- The moving member of a spring-applied holding brake: springs push it onto a friction disc, a magnet pulls it off.
- Datum: the magnet's pole face, on the shaft's axis.
- Magnet: inner pole from 8.2 to 16.4 mm diameter, less six 2.7 mm spring pockets at radius 6.15; outer pole from 24.6 to 32 mm.
- Springs: six, 2.5 mm outside, 54 N together.
- Travel: 0.1 mm.
- Friction disc: rubs from 20 to 24 mm diameter on the far side.
- Three fixed posts, 3.2 mm diameter, at radius 14.1, at 30, 150 and 270 degrees, stop it turning. It takes 0.21 N m, with at most 0.3 degrees of slack either way.
- A 7.2 mm shaft turns through it. A terminal block begins 16.1 mm from the axis at 90 degrees.
- 50,000 a year, in a dry housing with lining dust.

The magnet needs soft steel, and the brake needs two flat, parallel faces. DC01 strip is blanked and then ground on both sides to 2.4 mm.

That thickness comes from the flux. The inner pole has 124 mm² left after its spring pockets, and the plate offers π x 16.4 x 2.4 = 124 mm² where the flux turns outward.

The 8.5 mm bore clears the shaft by 0.65 mm and still leaves a full seat under every spring. The outside is 31.5 mm, just short of the terminal block.

Three radial notches, open at the rim, fit round the posts. They are 3.3 mm wide, so the slack is 0.05 / 14.1, or 0.2 degrees. Their round ends lie deeper than the posts reach, so only the flanks touch and the plate can't bind across its diameter. The flanks are milled because they set the slack. If one post took all the torque, it would feel 15 N.

The model, in build123d:

```python
"""Brake armature. The fixed posts touch only the flanks of three radial notches, so that it can't bind on them.

z = 0 is the face on the friction disc, and Z points to the magnet, whose pole face lies at z = 2.5 with the brake on.
"""

from math import cos, radians, sin
from build123d import *

ARMATURE_T = 2.4
PLATE_D = 31.5
ARMATURE_BORE = 8.5
POST_R = 14.1
POST_ANGLES = (30, 150, 270)
SPACER_D = 3.2
NOTCH_PLAY = 0.05
NOTCH_ROOM = 0.2


def polar(r, angle):
    return r * cos(radians(angle)), r * sin(radians(angle))


def circle_of(r, angles):
    return [polar(r, a) for a in angles]


POSTS = circle_of(POST_R, POST_ANGLES)
NOTCH_W, NOTCH_R = SPACER_D + 2 * NOTCH_PLAY, POST_R - NOTCH_ROOM
bore = ARMATURE_BORE
notch = NOTCH_W
notch_r = NOTCH_R
thickness = ARMATURE_T

with BuildPart() as plate:
    with BuildSketch():
        Circle(PLATE_D / 2)
        Circle(bore / 2, mode=Mode.SUBTRACT)
        with PolarLocations(notch_r + 2, len(POSTS), POST_ANGLES[0]):
            SlotCenterToCenter(4, notch, mode=Mode.SUBTRACT)
    extrude(amount=thickness)

result = plate.part
```
